Each driven wheel of a small indoor robot car carries 0.5 N and takes up to 0.04 N m when the motor stalls. It goes on a plastic shaft 5.4 mm round with two flats 3.7 mm apart; the flats run back 9.4 mm from the shaft's end, and the gearbox's face lies 10.6 mm behind that end. The tyre's mid-plane must lie 0.6 mm inboard of the shaft's end. A 1.7 x 8 mm tapping screw with a 4.2 mm head goes into the shaft's end and needs about 6 mm of hold there. The tyre is a silicone ring of 2.3 mm round cord, 32.4 mm inside and 37 mm outside. Owners take the wheel on and off by hand. The yearly need is 100,000.

The wheel is an ABS disc, 35 mm in diameter and 6 mm wide, moulded with two slides that form the tyre's groove. Left solid, it would be too thick to mould well: 6 mm of ABS sinks and may hold voids, and as cooling time grows with the square of the thickness, it cools about nine times as long as a 2 mm wall. So the inboard face has a ring-shaped pocket 4 mm deep, from 9.5 to 29 mm in diameter, whose sides lean by 1 degree to leave the mould. This leaves a 2 mm web and walls of 2 to 3 mm at the hub and rim, ample for half a newton, and saves about 2.5 g of the solid disc's 5.8 g, so the wheel weighs 3.3 g.

The groove's floor is 33.2 mm in diameter against the ring's 32.4 mm, so the tyre sits stretched by about 2.5% and holds itself. The groove is 0.9 mm deep, and the cord stands well proud of the rim.

A socket with two flats, 0.1 mm wider than the shaft, takes the torque. It is 3.6 mm deep, so the shaft's end meets its floor with the tyre's mid-plane 0.6 mm inboard. The screw's head sits in a 0.6 mm recess and clamps the remaining 1.8 mm of web against the shaft, which leaves 6.2 mm of screw in the plastic. A 0.3 mm chamfer guides the shaft in.

The part in FreeCAD (millimetres):

```python
"""Wheel. The origin is its centre, in the tyre's mid-plane and 0.6 mm inboard of the shaft's end; +z points outboard."""

import math

import FreeCAD as App
import Part
from FreeCAD import Vector

TYRE_D, TYRE_CORD, TYRE_GRIP = 37, 2.3, 0.4  # the ring is drawn into its groove by its stretch
WHEEL_D, WHEEL_W, WHEEL_EDGE = 35, 6, 0.3
WHEEL_SOCKET, WHEEL_PLAY = 3.6, 0.1
POCKET_IN_D, POCKET_OUT_D, POCKET_DEPTH = 9.5, 29, 4  # it leaves walls of 2 to 3 mm, which mould without sinks
POCKET_LEAN = 0.07  # 1 degree of draft over the pocket's depth
HUB_SCREW_HOLE = 2
HUB_SCREW_SEAT_D = 4.5
HUB_SCREW_SINK = 0.6
LEAD_IN = 0.3
SHAFT_D = 5.4
SHAFT_FLATS = 3.7
GROOVE_R = (TYRE_D - TYRE_CORD) / 2 + TYRE_GRIP

inboard = -WHEEL_W / 2
base = Vector(0, 0, inboard)

wheel = Part.makeCylinder(WHEEL_D / 2, WHEEL_W, base)
wheel = wheel.makeChamfer(WHEEL_EDGE, [e for e in wheel.Edges if isinstance(e.Curve, Part.Circle)])
wheel = wheel.cut(Part.makeTorus(GROOVE_R, TYRE_CORD / 2))

# The shaft's socket: a round with two flats
r = (SHAFT_D + WHEEL_PLAY) / 2
y = (SHAFT_FLATS + WHEEL_PLAY) / 2
x = math.sqrt(r**2 - y**2)
socket = Part.Wire([
    Part.Arc(Vector(x, -y, inboard), Vector(r, 0, inboard), Vector(x, y, inboard)).toShape(),
    Part.LineSegment(Vector(x, y, inboard), Vector(-x, y, inboard)).toShape(),
    Part.Arc(Vector(-x, y, inboard), Vector(-r, 0, inboard), Vector(-x, -y, inboard)).toShape(),
    Part.LineSegment(Vector(-x, -y, inboard), Vector(x, -y, inboard)).toShape(),
])
wheel = wheel.cut(Part.Face(socket).extrude(Vector(0, 0, WHEEL_SOCKET)))
mouth = [e for e in wheel.Edges if abs(e.CenterOfMass.z - inboard) < 1e-4 and e.BoundBox.XMax < SHAFT_D]
wheel = wheel.makeChamfer(LEAD_IN, mouth)

# The hub screw's hole and seat
wheel = wheel.cut(Part.makeCylinder(HUB_SCREW_HOLE / 2, WHEEL_W, base))
wheel = wheel.cut(Part.makeCylinder(HUB_SCREW_SEAT_D / 2, HUB_SCREW_SINK, Vector(0, 0, WHEEL_W / 2 - HUB_SCREW_SINK)))

# The pocket
pocket = Part.makeCone(POCKET_OUT_D / 2, POCKET_OUT_D / 2 - POCKET_LEAN, POCKET_DEPTH, base)
pocket = pocket.cut(Part.makeCone(POCKET_IN_D / 2, POCKET_IN_D / 2 + POCKET_LEAN, POCKET_DEPTH, base))
wheel = wheel.cut(pocket)

result = wheel
Part.show(result)
```
